At the rear of a robot joint's motor shaft, one small part has three jobs: it drives the brake's disc, carries the motor's encoder ring, and holds a thin bearing for the tube inside the shaft.

Z = 0 is the plane of the encoder's tracks, Z toward the motor.
- Shaft: Ø28.03, hollow with a 22 bore, from Z = 8.4 to a shoulder at 13.5. Its first 1 mm is a lead-in cone. Your part must not slip on it.
- Thin bearing: 25 × 32 × 4, from Z = 3 to 7, its rings parting at Ø28.5, the outer one bonded into your part.
- Encoder ring: bore 35, from Z = 3 to 6.2, bonded.
- Brake: starts at Z = 7.7 and leaves Ø35 free as far as 13.7. Its disc lies between 9.8 and 11.6, must slide freely along Z, and passes 1.8 N m. Its maker cuts the opening to suit us.

Speed is 3,030 rpm. We build 3,000 a year.

The disc must slide under torque, and the walls round a 28 mm shaft are thin, so I choose 42CrMo4, turned and then milled.

Four flats, 31.2 mm across on a Ø34.2 boss, drive the disc. They leave 1.6 mm of wall over the shaft and are 4.8 mm long, which covers the disc's whole travel. At 1.8 N m each flat's edge takes about 1.8 / (4 × 0.007) = 64 N.

The bore is 28.00, a press fit of 0.03 mm. At about 22 MPa over 3.8 mm of full contact it holds 0.12 × 22 × π × 28 × 3.8 × 14 = 12 N m, so no key is needed.

The bearing's seat is 32.02 with a shoulder that touches only the outer ring. The encoder ring goes over a Ø34.94 seat against a Ø37 collar, which sets its height.

The model, in OpenSCAD:

```openscad
// Brake hub large.

$fn = 96;

FLOAT = 0.02;
GLUE = 0.06;
EDGE = 0.3;

// It carries the cable tube's rear end, and the output's encoder ring, in the brake hub.
tube_journal = 25;
tube_bearing_d = 32;
tube_bearing_w = 4;
tube_race_d = (tube_journal + tube_bearing_d) / 2;

hub_d = 34.2;  // of the brake hub, inside the brake
nose = 28;  // the shaft's two ends: the brake's hub sits on one; the wave generator and the output hub's seal on the other
brake_w = 16;
post_length = 25;

READ_GAP = 1.3;
TUBE_BEARING_Z = 3;
MOTOR_RING_W = 6.2;
SHAFT_END = 8.4;
// how far the hub enters the brake; its wall at the flats, and their length
BRAKE_HUB_W = 5.8;
BRAKE_FLAT_WALL = 1.6;
BRAKE_FLAT_W = 4.8;

motor_ring_seat = tube_bearing_d + 3;
brake_gap = post_length - READ_GAP - brake_w;  // from the encoders' tracks to the brake
top = brake_gap + BRAKE_HUB_W;
brake_flats = nose + 2 * BRAKE_FLAT_WALL;

// Z = 0 lies on the encoders' tracks. Its front is pressed against a shoulder of the shaft;
// its rear holds the tube's bearing inside and the motor's encoder ring outside.
module brake_hub_section() {
    ring = (motor_ring_seat - GLUE) / 2;
    seat = (tube_bearing_d + FLOAT) / 2;
    floor_z = TUBE_BEARING_Z + tube_bearing_w;
    relief = tube_race_d / 2 + 0.3;
    collar = motor_ring_seat / 2 + 1;

    polygon([
        [seat, TUBE_BEARING_Z + EDGE],
        [seat + EDGE, TUBE_BEARING_Z],
        [ring - EDGE, TUBE_BEARING_Z],
        [ring, TUBE_BEARING_Z + EDGE],
        [ring, MOTOR_RING_W],
        [collar, MOTOR_RING_W],
        [collar, brake_gap - 0.4],
        [hub_d / 2, brake_gap - 0.4],
        [hub_d / 2, top - EDGE],
        [hub_d / 2 - EDGE, top],
        [nose / 2 + EDGE, top],
        [nose / 2, top - EDGE],
        [nose / 2, SHAFT_END - 0.2],
        [relief, SHAFT_END - 0.2],
        [relief, floor_z],
        [seat, floor_z]
    ]);
}

// It drives the brake's disc by four flats.
module brake_hub() {
    difference() {
        rotate_extrude() brake_hub_section();
        for (angle = [0 : 90 : 270])
            rotate([0, 0, angle])
                translate([brake_flats / 2, -hub_d / 2, top - BRAKE_FLAT_W])
                    cube([3, hub_d, BRAKE_FLAT_W + 1]);
    }
}

brake_hub();
```
